- Lies under a 3.8 kg lead-acid battery on a mower and keeps it from rattling.
- Battery: 98 × 151 mm base, 95 mm high.
- Tray: flat floor 100 × 147 mm, with bends rising along its two long sides.
- A rigid strap over the battery has its underside 101.8 mm above the tray's floor.
- The battery must stay tight in spite of its height tolerance, at 50 Hz vibration and on rough ground.
- Damp, and some acid mist. 1,200 a year.

Between battery and tray floor 6.8 mm are left once the strap is down. A rigid packing would be loose under one battery and too thick for the next. Closed-cell foam, 10 mm thick, is squeezed by 3.2 mm, so it still pushes when a battery is a millimetre short. It also soaks up no water.

The pad measures 94 × 145 mm. That supports nearly the whole base but stays clear of the tray's bends, where it would ride up. The battery's weight adds only 37 N / 13,600 mm² = 2.7 kPa, so the strap sets the squeeze.

A steel-rule die cuts it from sheet in one stroke. The corners are rounded to 5 mm, which suits a bent rule.

The model, in OpenSCAD:

```openscad
// Battery pad.

$fn = 96;

battery = [98, 151, 95];
pad_t = 10;
corner = 5;

// A block centred on the origin in x and y, standing on z = 0, with rounded upright corners.
module slab(x, y, z, corner) {
    linear_extrude(z)
        offset(r = corner)
            square([x - 2 * corner, y - 2 * corner], center = true);
}

slab(battery[0] - 2 * 2, battery[1] - 2 * 3, pad_t, corner);
```
